Used sensors, 50 mm long and a few grams for eight, drop upright in a row 63 mm wide and must end up lying in a shallow drawer. Heights are from the top of the 8 mm base plate, lengths forward from the drop line. The sensors enter through a deck opening 78 mm wide, from -22 to 22 mm, whose underside is 30 mm up. The base plate's opening is 88 mm wide, from 3 to 58 mm. The drawer's bin, 88 mm wide and 24 deep, has its rim 13.4 mm down, reaches from 2 to 182 mm, and slides forward. Beside its opening the base plate has two M3 threads, 95 mm apart across the machine and 30 mm forward. This guide closes the way between, in a dry indoor machine built 150 times a year.

The drop line lies behind the bin, and an upright 50 mm sensor would stand out of a 24 mm bin. So the sensors must be moved forward and laid down. A rear wall sloping at 45° does both.

The shape is a four-sided funnel with ears. In sheet metal it would need several bends and joints; a mould is not worth it for 150 a year. It is printed in PA12 powder.

Inside it is 80 mm wide, 1 mm more than the deck opening on each side, so no edge catches a hub. The slope starts 22.5 mm behind the drop line, just past the opening, and ends 15 mm in front of it. The outlet is 40 mm long and level with the base plate's underside, 5.4 mm above the bin's rim, so the drawer passes freely.

The top stands at 29.5 mm, 0.5 mm below the deck's underside. At the full 30 mm, a print 0.3 mm too tall would push the deck up.

Walls are 1.5 mm, as the load is a few grams. Two ears 3 mm thick rest on the base plate and take M3 screws.

CAD program (FreeCAD, mm):

```python
"""Waste chute, between deck and drawer. Z is up from the base plate's top; Y runs rearward, from 30 in front of the drop line."""

import math
import FreeCAD as App
import Part
from FreeCAD import Vector

SIDES = (-1, 1)
CLEARANCE = {2: 2.4, 2.5: 2.9, 3: 3.4, 4: 4.5, 5: 5.5}
PLATE_T = 8
DECK_POST = 30
CHUTE_W = 80
CHUTE_Y = (-25, 53)
CHUTE_WALL = 1.5
CHUTE_EAR = 6
CHUTE_GAP = 0.5  # under the deck, so that a print slightly too tall doesn't push it up
CHUTE_SCREWS = [Vector(s * (CHUTE_W / 2 + CHUTE_WALL + CHUTE_EAR), 0, 2 * CHUTE_WALL) for s in SIDES]


def slab(xs, ys, zs):
    return Part.makeBox(abs(xs[1] - xs[0]), abs(ys[1] - ys[0]), abs(zs[1] - zs[0]), Vector(min(xs), min(ys), min(zs)))


def drill(places, d, depth, start=0):
    return [Part.makeCylinder(d / 2, depth, p - Vector(0, 0, start), Vector(0, 0, -1)) for p in places]


def clear(places, size, depth, start=0):
    return drill(places, CLEARANCE[size], depth + 0.2, start - 0.1)


front, back = CHUTE_Y


def funnel(wall):
    rear = back + wall * math.sqrt(2)
    x = -CHUTE_W / 2 - wall
    points = [
        Vector(x, front - wall, -PLATE_T),
        Vector(x, rear - DECK_POST - PLATE_T, -PLATE_T),
        Vector(x, rear - CHUTE_GAP, DECK_POST - CHUTE_GAP),
        Vector(x, front - wall, DECK_POST - CHUTE_GAP),
    ]
    profile = Part.Face(Part.makePolygon(points + points[:1]))
    return profile.extrude(Vector(CHUTE_W + 2 * wall, 0, 0))


chute = funnel(CHUTE_WALL).cut(funnel(0))
ears = [
    slab((s * CHUTE_W / 2, s * (CHUTE_W / 2 + CHUTE_WALL + CHUTE_EAR + 4)), (-CHUTE_EAR, CHUTE_EAR), (0, 2 * CHUTE_WALL))
    for s in SIDES
]
chute = chute.multiFuse(ears).removeSplitter()
chute = chute.cut(clear(CHUTE_SCREWS, 3, 2 * CHUTE_WALL))

result = chute
Part.show(result)
```
